Oiled brass bushes, 7 mm across and 8 mm high, leave a drilling unit one at a time and must slide by their own weight into a bin, without falling off sideways. They come upright through a 12 mm wide gate in a 3 mm stainless flange, 50 mm wide and 33 mm high, to whose upright outer face the chute is joined; measured from the middle of that face's lower edge, the gate's sill is 17.5 mm up, and the bin's near rim is 180 mm out and 80 mm down. Twelve a year are needed, and nothing but the bushes loads them.

Slope comes first. Oiled brass on steel has a friction of about 0.2, and 20 degrees gives tan 20 = 0.36, so a bush keeps sliding. At that slope a 219 mm length reaches 206 mm out, past the bin's rim.

The section is an open U of 1.5 mm 304 sheet, laser cut and bent twice. Stainless needs no paint for the bushes to scrape off. Inside it is 21 mm wide, so it takes in the whole 12 mm gate, and a bush, 10.6 mm across its diagonal, can tumble without jamming. The walls are 24 mm high, equal to the width. At the second bend the first wall's edge therefore swings about 1 mm past the punch's centre line, so the brake needs a gooseneck punch; a straight one would strike the wall.

At the upper end the walls are cut at 20 degrees, 8.7 mm longer at the top than at the floor. They therefore meet the upright flange flat, ready for TIG welding.

CAD program (build123d, mm):

```python
"""Chute. Lies level, with its floor's underside on z = 0; the walls' ends lean back by the slope.

In place it is tipped down by the slope, and the origin, at the floor's upper end, lies on the flange's outer face, 4 mm above the middle of its lower edge.
"""

import math
from build123d import *

CORNER_R = 5  # default radius of outline(); no corner of the chute uses it
CHUTE_L, CHUTE_T, CHUTE_R, CHUTE_SLOPE = 219, 1.52, 1.6, 20
CHUTE_W, CHUTE_H = 24, 24  # as wide as high for the brake's gooseneck punch


def either(half, middle=0):
    return (middle - half, middle + half)


def outline(plane, points, rounded=(), radius=CORNER_R):
    """A sketch from its corners; those whose numbers are in rounded get the radius."""
    with BuildSketch(plane, mode=Mode.PRIVATE) as sketch:
        with BuildLine():
            Polyline(*points, close=True)
        make_face()
        if rounded:
            fillet([sketch.vertices().sort_by_distance((*points[i], 0))[0] for i in rounded], radius)
    return sketch.sketch


bend, lean = CHUTE_R + CHUTE_T, math.tan(math.radians(CHUTE_SLOPE))
with BuildPart() as p:
    with BuildSketch(Plane.YZ):
        RectangleRounded(CHUTE_W, 2 * CHUTE_H, bend, align=(Align.CENTER, Align.MIN))
        with Locations((0, CHUTE_T)):
            RectangleRounded(CHUTE_W - 2 * CHUTE_T, 2 * CHUTE_H, CHUTE_R, align=(Align.CENTER, Align.MIN), mode=Mode.SUBTRACT)
        Rectangle(CHUTE_W, CHUTE_H, align=(Align.CENTER, Align.MIN), mode=Mode.INTERSECT)
    extrude(amount=CHUTE_L)
    wall_end = [(0, bend), (0, CHUTE_H), (-lean * CHUTE_H, CHUTE_H), (-lean * bend, bend)]
    for y in either((CHUTE_W - CHUTE_T) / 2):
        extrude(outline(Plane.XZ.offset(y), wall_end), amount=CHUTE_T / 2, both=True)

result = p.part
```
